In a rope hoist, the sheave and its gear turn together on two 25 × 52 × 15 mm ball bearings, round an axle that stands still. Measured outward from the rear face of the hoist's 8 mm steel back plate, the bearings occupy 11 to 26 and 42 to 57 mm, and an aluminium front wall with a 20 mm bore lies from 59 to 67 mm. The back plate's bore is also 20 mm. Behind it is the robot's 6 mm end plate, with a 20 mm hole that should centre the hoist as it is hung on. At worst, at the drive's peak of 690 N m on the sheave, the rope pulls 8.1 kN at 25 mm, and at 46 mm the gear pushes 8.1 kN at right angles to it and 3.0 kN the same way as the rope. Rain can get in. Forty are needed a year.

Both ends are supported, so bending is mild. With all forces at mid-span, 13.7 kN × 59 mm / 4 gives 202 N m, or 132 MPa in a 25 mm section. I turn the axle from heat-treated 42CrMo4, grind it under the bearings and black it. Blacking holds off rain only while it is oiled, so the axle is greased as the hoist is put together.

The back end is 20.04 mm, pressed into the back plate. A 32 mm collar, 3 mm long, stops it there and sets the first bearing at 11 mm. The collar is small enough to touch only the inner ring.

Since the load always pulls the same way on the still inner rings, they can have a light sliding fit. The journal is about 0.014 mm under 25 mm, and the sheave slides on without a press. The front end is 19.95 mm, to enter the front wall freely. The journal ends at 58.5 mm, 0.5 mm short of that wall. If it ran on to 59 mm there would be no gap, and an axle slightly too long would keep the hoist's case from closing on the back plate.

A 19.5 mm pilot stands 5 mm out at the rear. It enters the end plate's hole and keeps the hoist in place while the bolts are found. It is too short to stop the hoist from tipping off, so the hoist must be held against the end plate until its bolts are in.

CAD program (CadQuery, mm):

```python
"""Sheave axle. Its end stands out of the back plate, as the hoist's pilot in the end plate."""

import cadquery as cq

BACK_T = 8
CASE_Z = 67
CEILING_Z = 59
PILOT_D = 19.5
PILOT_L = 5
SHEAVE_Z = 11
JOURNAL, SHOULDER_D, SPIGOT_D, PRESS, PLAY = 25, 32, 20, 0.04, 0.05
SLIP = 0.014  # the middle of g6, under the inner rings that stand still

# The journal ends 0.5 short of the front wall, so that the hoist's case can close on the back plate
AXLE = [
    (0, -PILOT_L),
    (PILOT_D / 2 - 1, -PILOT_L),
    (PILOT_D / 2, -PILOT_L + 1),
    (PILOT_D / 2, 0),
    ((SPIGOT_D + PRESS) / 2, 1),
    ((SPIGOT_D + PRESS) / 2, BACK_T),
    (SHOULDER_D / 2 - 0.5, BACK_T),
    (SHOULDER_D / 2, BACK_T + 0.5),
    (SHOULDER_D / 2, SHEAVE_Z - 0.5),
    (SHOULDER_D / 2 - 0.5, SHEAVE_Z),
    ((JOURNAL - SLIP) / 2, SHEAVE_Z),
    ((JOURNAL - SLIP) / 2, CEILING_Z - 0.5 - 0.7),
    ((JOURNAL - SLIP) / 2 - 0.7, CEILING_Z - 0.5),
    ((SPIGOT_D - PLAY) / 2, CEILING_Z - 0.5),
    ((SPIGOT_D - PLAY) / 2, CASE_Z - 0.5 - 0.7),
    ((SPIGOT_D - PLAY) / 2 - 0.7, CASE_Z - 0.5),
    (0, CASE_Z - 0.5),
]

result = cq.Workplane("XZ").polyline(AXLE).close().revolve(360, (0, 0, 0), (0, 1, 0))
```
